We need the swivelling holder for a robot vacuum's front roller. Take the swivel axis at floor level as the datum.

The roller is 20 mm in diameter and 14 mm wide, and turns on a 3 mm steel pin. A 4 mm steel stem, fixed in your part, turns in the chassis above. Its head is 6.2 mm across and 1.2 mm thick. The chassis has a round well, 20.9 mm in radius at its mouth (z 11.6) and 20.5 at its flat roof (z 27), on which your part bears and turns without grease. A bottom cover lies under the chassis, with its underside at z 9.6 and a hole of 21 mm radius round the well; its ramp at the nose lifts the robot onto a sill.

The roller must trail by itself in any direction. The robot crosses sills 15 mm high, and its whole weight, 28 N, may land on this roller as it drops off one. Hair and grit are constant. Quantity: 100,000 a year.

Acetal is the choice because the neck turns dry against the chassis roof, and it moulds in one piece with two side pins for the axle holes.

The pin sits 6 mm behind the swivel axis, which is enough trail to turn the roller round. Two cheeks, 2.4 mm thick at the pin, leave 0.3 mm there at each side of the roller. At 28 N the pin presses on them with 28 / (2 × 3 × 2.4) = 1.9 MPa. That is the weight at rest; a landing strikes several times harder, but acetal yields only at about 65 MPa, over 30 times as much. The holes are not the weakest place, though. As the roller trails, its load also bends the neck, by 28 × 6 = 168 N mm; on a ring 8 mm across with a 4 mm bore (47 mm³) that is 3.6 MPa at rest, and the 2 mm roof round the neck bears more. Whether this roof stands the blow is still open: run a robot with first mouldings off a 15 mm sill, again and again, and look for cracks round the neck. If there are any, thicken the roof upward, where 3.5 mm is free below the chassis.

Ahead of the roller the cheeks run down as ramps, from 12.8 mm to about 3 mm above the floor. A sill that gets this far already lies below the bottom cover at 9.6 mm, so the ramps lift the fork before it meets the roller. A round skirt of 19.2 mm radius turns inside the well with more than 1 mm of room and shields it from hair. Both steel parts press into holes 0.04 mm under size.

The part in build123d (millimetres):

```python
"""Caster fork."""

from math import acos, sin, tan
from build123d import *

WALL = 2.0
DRAFT = 0.6
CORNER = 1.0
KNURLED = 0.04
CASTER_R = 10
CASTER_W = 14
TRAIL = 6
CASTER_ROOF = 27
SKID_Z = 2.8  # the fork's cheeks run down to here as ramps ahead of the roller


def outline(points, r=0):
    """A face through corners (x, y), rounded by r, or (x, y, radius)."""
    corners = [Vector(p[0], p[1]) for p in points]
    turns = []
    for k, here in enumerate(corners):
        radius = points[k][2] if len(points[k]) > 2 else r
        back, on = (corners[k - 1] - here).normalized(), (corners[(k + 1) % len(corners)] - here).normalized()
        half = acos(max(-1, min(1, back.dot(on)))) / 2
        reach = radius / tan(half)
        turns.append((here + back * reach, here + (back + on).normalized() * (radius / sin(half) - radius) if radius else None, here + on * reach))
    edges = []
    for k, (start, middle, end) in enumerate(turns):
        if middle is not None:
            edges.append(Edge.make_three_point_arc(start, middle, end))
        if (turns[(k + 1) % len(turns)][0] - end).length > 1e-6:
            edges.append(Edge.make_line(end, turns[(k + 1) % len(turns)][0]))
    face = Face(Wire(edges))
    return face if face.normal_at().Z > 0 else -face


def rect(x0, x1, y0, y1, r=0):
    return outline([(x0, y0), (x1, y0), (x1, y1), (x0, y1)], r)


def block(w, h, at=(0, 0), r=0):
    return rect(at[0] - w / 2, at[0] + w / 2, at[1] - h / 2, at[1] + h / 2, r)


def disc(d, at=(0, 0)):
    return Face(Wire.make_circle(d / 2, Plane((at[0], at[1], 0))))


def discs(d, spots):
    return [disc(d, at) for at in spots]


PLANES = {"z": (Plane.XY, 1), "x": (Plane.YZ, 1), "y": (Plane.XZ, -1)}  # sketches lie in (x, y), (y, z) and (x, z)


def prism(sketch, start, end, draft=DRAFT, along="z"):
    """The sketch extruded from start, where it is true to size, to end, toward which it narrows by the draft."""
    plane, way = PLANES[along]
    solids = []
    for face in [f for s in (sketch if isinstance(sketch, list) else [sketch]) for f in s.faces()]:
        base, up = Pos(0, 0, way * start) * face, 1 if way * (end - start) > 0 else -1
        solid = extrude(base, abs(end - start), dir=(0, 0, up), mode=Mode.PRIVATE).solid()
        if draft:
            sides = [f for f in solid.faces() if abs(f.normal_at().Z) < 0.5]
            solid = solid.draft(sides, Plane((0, 0, way * start), z_dir=(0, 0, up)), draft)
        solids.append(plane.location * solid)
    return solids


def rim_at(shape, z):
    return shape.edges().filter_by_position(Axis.Z, z - 0.01, z + 0.01)


def footed(sketch, root, tip, r=CORNER):
    """Walls, ribs or posts that stand on a floor at root, with a fillet all round the foot."""
    floor = prism(block(900, 900), root, root - (1 if tip > root else -1), 0)[0]
    walls = [(wall + floor).solid() for wall in prism(sketch, root, tip)]
    return [(wall.fillet(r, [edge for edge in rim_at(wall, root) if edge.length < 899]) - floor).solid() for wall in walls]


def spun(profile, along="z", at=(0, 0), start=0, end=360):
    """A profile of (radius, height) or (radius, height, corner radius) revolved about an axis through at."""
    section = Rot(0, 0, start - 90) * (Plane.XZ * outline(profile))
    solid = revolve(section, Axis.Z, end - start, mode=Mode.PRIVATE).solid()
    if end - start == 360:
        solid = Rot(0, 0, 173) * solid  # the seam lies at the back
    return {"z": Pos(*at, 0), "x": Pos(0, *at) * Rot(0, 90, 0), "y": Pos(at[0], 0, at[1]) * Rot(-90, 0, 0)}[along] * solid


def pocket(*args, **words):
    add(prism(*args, **words), mode=Mode.SUBTRACT)


def drill(d, spots, start, end, along="z"):
    pocket(discs(d, spots), start, end, 0, along)


def turn(*args, **words):
    add(spun(*args, **words))


top = 2 * CASTER_R + 3.5
with BuildPart() as fork:
    turn([(17.4, 12.5), (19.2, 12.5), (19, top, 3), (4.2, top, CORNER), (4, CASTER_ROOF), (0, CASTER_ROOF), (0, top - WALL), (17.2, top - WALL, 1.2)])
    cheek = outline([(-16.2, top - 1), (-16.2, 12.8), (-1, SKID_Z, 2), (TRAIL + 4.4, CASTER_R - 4, 3), (TRAIL + 6.5, top - 1)])
    for s in (1, -1):
        add(prism(cheek, -12, 12, 0, "x")[0] & footed(block(2.6, 50, (s * (CASTER_W / 2 + 1.5), 0)), top - WALL, 0)[0] & prism(disc(38), 0, top, 0)[0])
    drill(3 - KNURLED, [(TRAIL, CASTER_R)], -11, 11, "x")
    drill(4 - KNURLED, [(0, 0)], top - WALL, CASTER_ROOF)

result = fork.part
```
